Design the rotating member that joins a crane's post to its two slew bearings. Heights are from the lower face of the bearing housing, on the slew axis.

- Two 32012 taper roller bearings, 60 mm bore, back to back: cones at 0 to 23 and 117 to 140 mm. Their play is set from below by a self-locking KM 11 nut, M55 × 2 and 11 mm high, over a 1.2 mm shield.
- A shaft seal for 70 mm sits at 140 to 150, and a dust ring of the same bore at 151 to 159.
- The post is steel tube, 88.9 outside and 80.9 inside. Its lower end is at 165.
- Nothing may hang more than 23 mm below the datum.

The bending moment at the upper bearing is 885 N m; the weight carried is about 1.6 kN. Rain and wash water get into the post and must run out at the bottom. Forty a year.

Bearings, seal and post must share one axis, so this is one turned piece of S235, made from thick tube. Both bearing seats and the thread are cut in one chucking.

- The 44.45 mm bore runs right through and drains the post.
- Both seats are 59.98 mm, so the cones slide on. The upper cone bears on a shoulder. The lower has none, and its seat starts 5 mm above the cone's lower face, so the nut moves the cone and sets the play.
- Between the seats the shaft drops to 59 mm, which lets the upper cone pass freely. There the stress is 885,000 / 13,700 = 65 MPa.
- A 70 mm land serves both the seal lip and the dust ring.
- An 88 mm collar takes the post's end. Above it an 80.4 mm spigot, 35 mm long with a tapered lead, centres the post for welding.

CAD program (FreeCAD, mm):

```python
"""Spindle, upright, with its lower end at z = 0; the housing's lower face, from which the brief measures, is at z = 15."""

import FreeCAD as App
import Part
from FreeCAD import Vector

INCH = 25.4
TAPER_BORE = 60
CONE_SEAT = TAPER_BORE - 0.02  # g6, for the load turns with the cones
SEAL_BORE = 70
HOUSING_Z = 116
SPINDLE_Z = HOUSING_Z - 15
SPINDLE_BORE = 1.75 * INCH
POST_Z = 281
TURNED = {
    "spindle": ([(52, 0), (55, 1.5), (55, 19), (58, 19), (CONE_SEAT, 20), (CONE_SEAT, 38), (59, 39), (59, 130), (CONE_SEAT, 132), (CONE_SEAT, 155), (SEAL_BORE - 2, 155),
                 (SEAL_BORE, 157), (SEAL_BORE, 174), (88, 174), (88, POST_Z - SPINDLE_Z), (80.4, POST_Z - SPINDLE_Z), (80.4, 213), (76.4, 215)],
                [(SPINDLE_BORE + 4, 0), (SPINDLE_BORE, 2), (SPINDLE_BORE, 215)]),
}


def half_section(outside, inside):
    """The half section of a round piece, from (diameter, z) lists, for a revolve about z."""
    points = [Vector(d / 2, 0, z) for d, z in [*outside, *inside[::-1]]]
    return Part.Face(Part.makePolygon(points + points[:1]))


spindle = half_section(*TURNED["spindle"]).revolve(Vector(0, 0, 0), Vector(0, 0, 1), 360)

result = spindle
Part.show(result)
```
